People flush by hand with this part when the actuator's battery is flat. Datum: the underside of the cover, plus outward.

The cover is 1.8 mm thick, with an opening of 56.5 x 19 mm. Below it is a well, 58.7 x 21.2 mm at its mouth and 0.4 mm tighter at its floor, which is at -23.6. Two pads, 8 mm wide at the middle of the long sides, end the stroke at -23. The stroke is 18.5 mm, after which the part should be about level with the cover.

A 4 mm steel push rod, 80 mm long, must move with it and come out with it; the rod's lower end rests at -62.1 and is guided there. A return spring, 10.1 mm outside and 8.9 mm inside, bears up at +13.8. A rubber wiper on the rod reaches up to -16.6.

Presses land anywhere on the top, up to 100 N. Wet hands, cleaners. 40,000 a year.

ABS, moulded in black, is tough and pleasant to touch, and needs no finishing. The shape is a hollow cap of 55.5 x 18 mm with 2 mm walls, standing 18.5 mm out of the cover so that it sinks level with it.

A rim 1.2 mm wider all round does three jobs. It stops under the cover with about 0.65 mm of overlap, it guides the cap in the well with about 0.4 mm play at the mouth, and it lands on the two pads. At 100 N the pads see about 2 MPa.

A central post holds the rod over its last 8 mm in a 3.95 mm hole; the hole is wider below, to lead the rod in. The post fits inside the spring and, fully pressed, still clears the wiper by 1.9 mm. Crossed ribs seat the spring and stiffen the top. The gate is on the rim, out of sight.

The model, in CadQuery:

```python
"""Button. The underside of the cover is at z = 144.2, and +z points outward."""

from math import atan2, degrees, radians, sin
import cadquery as cq

WALL = 1.8
EDGE_R = 2.5
TOP_Z = 146
CEILING_Z = TOP_Z - WALL
HEAD_Z = 66
HEAD_H = 9
HEAD_TOP = HEAD_Z + HEAD_H
BUTTON_W, BUTTON_TOP, BUTTON_R = 55.5, 164.5, 4.5
BUTTON_D, BUTTON_Y, BUTTON_Z, BUTTON_RIM, BUTTON_T, BUTTON_TRAVEL = 18, -20, 139.7, 1.2, 2, 18.5
POST_D = 7.6
POST_Z = 148
BUTTON_RIB_Z = 158
ROD_D, ROD_L, ROD_KNURL, ROD_HOLE = 4, 80, 8, 3.95
LEVER_ARM = 17
LEVER_ROLLER_D = 8
LEVER_ANGLE = degrees(atan2(BUTTON_TRAVEL / 2, LEVER_ARM - BUTTON_Y))
PIVOT = (LEVER_ARM, HEAD_TOP + LEVER_ROLLER_D / 2 - LEVER_ARM * sin(radians(LEVER_ANGLE)))
ROD_Z = PIVOT[1] + BUTTON_TRAVEL / 2


def level(z):
    return cq.Workplane("XY", origin=(0, BUTTON_Y, z))


def button_plan(grow=0):
    return (
        cq.Sketch()
        .rect(BUTTON_W + 2 * grow, BUTTON_D + 2 * grow)
        .vertices()
        .fillet(BUTTON_R + grow)
    )


ceiling = BUTTON_TOP - BUTTON_T
button = (
    level(CEILING_Z)
    .placeSketch(button_plan())
    .extrude(BUTTON_TOP - CEILING_Z, taper=0.6)
    .faces(">Z")
    .edges()
    .fillet(EDGE_R)
)

# the rim guides it in the well
rim = level(BUTTON_Z).placeSketch(button_plan(BUTTON_RIM)).extrude(CEILING_Z - BUTTON_Z, taper=0.6)

cavity = (
    level(BUTTON_Z)
    .placeSketch(button_plan(-BUTTON_T))
    .extrude(ceiling - BUTTON_Z, taper=0.6)
    .faces(">Z")
    .edges()
    .fillet(EDGE_R - BUTTON_T)
)
button = button.union(rim).cut(cavity)

# ribs that seat the spring
rib_x = level(ceiling).rect(BUTTON_W - BUTTON_T, 1.2).extrude(BUTTON_RIB_Z - ceiling, taper=0.6)
rib_y = level(ceiling).rect(1.2, BUTTON_D - BUTTON_T).extrude(BUTTON_RIB_Z - ceiling, taper=0.6)
button = button.union(rib_x.union(rib_y))

post = level(ceiling).circle(POST_D / 2).extrude(POST_Z - ceiling, taper=0.5)
seat = ROD_Z - ROD_D / 2 + ROD_L
lead_in = level(POST_Z).circle((ROD_D + 0.25) / 2).extrude(seat - ROD_KNURL - POST_Z, taper=1)
rod_hole = level(POST_Z).circle(ROD_HOLE / 2).extrude(seat - POST_Z)

result = button.union(post).cut(lead_in).cut(rod_hole)
```
